- Frame for a pleated filter pack in a pool robot. The owner slides it out, hoses it down and puts it back.
- The pack is polyester, 270 × 175 mm and about 17 mm deep, with its folds upright. It is potted into the frame, so no water may pass round it.
- The cartridge's slot for it is 275 mm wide at its narrow end, 179.7 mm high and 19.2 mm deep. It is entered from below.
- On the outer side, the cartridge wall has a window about 258 mm wide, which ends 10 mm below the slot's roof. Downward it widens to 262 mm, and it is open at the foot; there a kerb on the robot's bottom lid, 12 mm high, stands in front of the frame. The frame must seat flat on the window's edge and on this kerb.
- Dirty water comes from the inner side and leaves through the window, about 143 L/min.
- Pool water; 60,000 a year.

A potted pack needs a tray: one open side to drop it in, and walls that hold the resin. I mould the tray in ABS, 274.4 × 179.2 × 19 mm, with 2 mm walls. It fills the slot with just enough play to slide.

The closed side faces outward, downstream, so the water pushes the pack against it and the frame against the window's edge and the lid's kerb. That side has a flat border and 6 mm bars between six openings of about 81 × 78 mm, which leave 77 % of the face free. The bars are thin; the potted folds have to carry most of the pressure themselves, which needs a test with a clogged pack.

Walls lean by 0.55°, and the outer corners are rounded. The mould parts at the open side, without slides.

CAD program (CadQuery, mm):

```python
"""Filter rim. z = 0 is the outer face, with its border and bars; the pleats are potted in behind it."""

import math
import cadquery as cq

PANEL_L = 274.4
PANEL_H = 179.2
PANEL_T = 19
PANEL_WALL = 2


def tan(degrees):
    return math.tan(math.radians(degrees))


def corner_r(wall, inward):
    """The radius of a shell's corner, so far in from its outer face."""
    return 1.5 * wall - inward


def panel_body(wall):
    """A filter panel as one lump, or so far inside its skin."""
    w, h, length = PANEL_L - 2 * wall, PANEL_H - 2 * wall, PANEL_T - wall
    by = length * tan(0.55)
    return (
        cq.Workplane("XY", origin=(0, 0, -PANEL_T))
        .rect(w, h)
        .workplane(offset=length)
        .rect(w - 2 * by, h - 2 * by)
        .loft(ruled=True)
        .edges("not <Z")
        .fillet(corner_r(PANEL_WALL, wall))
    )


windows = (
    cq.Workplane("XY")
    .rarray((PANEL_L - 12) / 3, (PANEL_H - 12) / 2, 3, 2)
    .rect((PANEL_L - 12) / 3 - 6, (PANEL_H - 12) / 2 - 6)
    .extrude(-PANEL_WALL)
    .edges("|Z")
    .fillet(3)
)

rim = panel_body(0).cut(panel_body(PANEL_WALL)).cut(windows)

result = rim
```
